Each arm of our spraying drone ends in a navigation lamp, and its lens also has to close the arm's open end against spray. Number a year: 1,200.

The arm's end is a flat ring, 41 mm across, with a 35.2 mm bore that is free for 6 mm inward; behind that the arm's leads turn up through its roof. Take that face as datum. The ring is slit along its underside, 2 mm wide, and has a 3.4 mm drain hole in each side, 7 mm inward, so some spray gets in behind the lens. A rubber bush round the leads, 22 mm inward, keeps it out of the arm's tube, and potting in the roof keeps it out of the speed controller. The light is a potted disc, 30.6 mm across and 2.5 mm thick, lying from 0.5 to 3 mm outside the face, with its leads going inward. It must be seen from the end and from the sides.

When the arm is folded the lamp points at the floor, so nothing may stand out by more than 20 mm. On the arm's underside it gets knocked, and something should take the blow before the lens does; up to 40 mm from the axis is free there.

Clear, tough and moulded: polycarbonate. At 1,200 a year a simple mould pays, so every surface releases along the axis and no slides are needed.

The lens is a cup, 38 mm across at the face and 16 mm high, so it keeps 4 mm of the allowed depth. Its sides taper by about 4 degrees. A spigot 3 mm long and 35 mm across at its root centres it in the bore, where it is bonded. That closes the bore's end only: the slit and the drain holes stay open behind it, and the light disc relies on its own potting there.

Inside, a step at 3 mm stops the light disc, which drops into a 31 mm bore from behind. The end wall is 2.5 mm. Sixteen shallow flutes round the side spread the light, and they open toward the end so that they release too.

A fin, 2.5 mm thick and 11 mm high, reaches 34 mm from the axis on the arm's underside. That is 15 mm beyond the lens, so the fin meets the knock first.

The part in FreeCAD (millimetres):

```python
"""Lamp lens. Closes the mount's bore. z points away from the mount, whose face is z = 0; the fin guards the lens."""

import math

import FreeCAD as App
import Part
from FreeCAD import Vector

TUBE_D = 35
LENS_D, LENS_H, LENS_SPIGOT, LENS_WALL, LENS_FIN, FLUTES = 38, 16, 3, 2.5, 34, 16


def turned(outline):
    """A body of revolution about z from (radius, z) corners."""
    points = [Vector(x, 0, z) for x, z in outline]
    face = Part.Face(Part.makePolygon(points + points[:1]))
    return face.revolve(Vector(0, 0, 0), Vector(0, 0, 1), 360)


r, inside = LENS_D / 2, TUBE_D / 2 - 2
lens = turned([(inside + 0.1, -LENS_SPIGOT), (TUBE_D / 2 - 0.1, -LENS_SPIGOT), (TUBE_D / 2, 0), (r, 0), (r - 1, LENS_H - 3), (r - 4, LENS_H), (0, LENS_H), (0, LENS_H - LENS_WALL),
               (inside - 2.5, LENS_H - LENS_WALL), (inside - 0.9, LENS_H - 4), (inside - 0.7, 3), (inside, 3)])

flutes = []
for i in range(FLUTES):
    angle = math.radians((180 + 360 * i) / FLUTES)
    base = Vector((r + 0.7) * math.cos(angle), (r + 0.7) * math.sin(angle), 4)
    flutes.append(Part.makeCone(1.8, 2.6, LENS_H, base))
lens = lens.cut(flutes)

sections = []
for z in (0, 11):
    inset = z * math.tan(math.radians(1.5))
    x1, x2, y = r - 2.5 + inset, LENS_FIN - inset, LENS_WALL / 2 - inset
    sections.append(Part.makePolygon([Vector(x1, -y, z), Vector(x2, -y, z), Vector(x2, y, z), Vector(x1, y, z), Vector(x1, -y, z)]))
fin = Part.makeLoft(sections, True, True)

result = lens.fuse(fin).removeSplitter()
Part.show(result)
```
